- One person lifts a 25 kg robot by this handle, with one hand.
- Load: 250 N upward, spread over the hand.
- Datum: top face of the shoulder deck, centre plane, and the deck's rear edge.
- Fixing: M4 threads in the deck, 18 and 30 mm ahead of the edge, 53 mm to each side.
- Hand room: a well in the back cover, 86 mm wide, whose floor lies 25 mm below the deck's top face.
- Round the feet: a slot in the trunk covers for each, 16 mm wide, from 45 to 61 mm off the centre plane; it ends 37 mm ahead of the edge.
- Above: the nodding head comes down to 17 mm over the deck near its edge, and to 26 mm from 10 mm behind the edge on.
- Behind: no further than 38 mm from the edge, to stay within the robot's back.
- Dry indoor use.
- Five needed a year.

The head leaves little height, so an upright bow is out. I cut a flat bow from 4.76 mm S355 and bend it up by just 35 degrees. Its top ends 23.4 mm above the deck and its rear edge about 30.5 mm behind it. The bar lies over the well, with roughly 40 mm under it for the fingers and 92 mm between the legs. With the head tipped right back its rear edge comes down just ahead of the bar, only about 10 mm from it, so fingers round the bar would be caught. Before a lift the head must be nodded right forward. I ask the back cover's designer for a label that says so, 50 x 30 mm, on the flat of the cover's rear face, below the handle and to one side. While the servos are on, the controller must hold the tilt there; with them off there is no brake, but the head then leans forward by its own weight.

The worst section is at the rear screw of each foot. Each side carries 125 N on a 44 mm lever, so 5.5 N m. The foot is 14 mm wide, less a 4.5 mm hole, which gives about 153 MPa. S355 leaves a factor of 2.3; soft aluminium sheet of the same thickness would leave about 1.3.

Two screws in line on each foot take the tilting pull. The inside bend radius is 9 mm, nearly twice the thickness. The bow's outer corners are rounded to 12 mm and the inner ones to 6 mm for the hand. Left square, the bar's four long edges would be pressed into the fingers by 250 N, so they are rounded to 2 mm. The rounding runs on down the legs and stops at the bends, so the feet keep their full section at the screws.

The model, in CadQuery:

```python
"""Handle. z = 0 is the deck's top face, and x points backward from 2 mm ahead of the deck's rear edge.

Its feet lie toward -x, and the bend begins at x = 0.
"""

import cadquery as cq

HANDLE_HALF = 60
HANDLE_BAR = 14
HANDLE_FOOT = 34
HANDLE_REACH = 31
HANDLE_ANGLE = 35
HANDLE_EDGE = 2  # rounding of the bar's long edges, for the fingers
HEAVY = 4.76
HANDLE_R = 9
CLEAR = {2: 2.4, 3: 3.4, 4: 4.5, 5: 5.5}
SIDES = (-1, 1)  # the robot's left, right

HANDLE_SCREWS = [
    (x, s * (HANDLE_HALF - HANDLE_BAR / 2))
    for x in (18 - HANDLE_FOOT, 6 - HANDLE_FOOT)
    for s in SIDES
]

inner = HANDLE_HALF - HANDLE_BAR
middle = HANDLE_HALF - HANDLE_BAR / 2
pivot = HEAVY + HANDLE_R  # height of the bend's axis

feet = (
    cq.Workplane("XY")
    .pushPoints([(-HANDLE_FOOT / 2, s * middle) for s in SIDES])
    .rect(HANDLE_FOOT, HANDLE_BAR)
    .extrude(HEAVY)
    .edges("|Z and <X")
    .fillet(3)
)

bends = (
    cq.Workplane("YZ")
    .pushPoints([(s * middle, HEAVY / 2) for s in SIDES])
    .rect(HANDLE_BAR, HEAVY)
    .revolve(HANDLE_ANGLE, (0, pivot), (-1, pivot))
)

opening = (
    cq.Workplane("XY")
    .box(HANDLE_REACH - 10, 2 * inner, HEAVY, centered=(False, True, False))
    .edges("|Z and >X")
    .fillet(6)
)

# rounded before it joins the bends, so that the feet stay square
bar = (
    cq.Workplane("XY")
    .box(HANDLE_REACH, 2 * HANDLE_HALF, HEAVY, centered=(False, True, False))
    .edges("|Z and >X")
    .fillet(12)
    .cut(opening)
    .edges("|Y")
    .filter(lambda e: e.Length() > 2 * HANDLE_BAR)
    .fillet(HANDLE_EDGE)
    .rotate((0, 0, pivot), (0, -1, pivot), HANDLE_ANGLE)
)

screws = cq.Workplane("XY").pushPoints(HANDLE_SCREWS).circle(CLEAR[4] / 2).extrude(HEAVY)

result = feet.union(bends).union(bar).cut(screws)
```
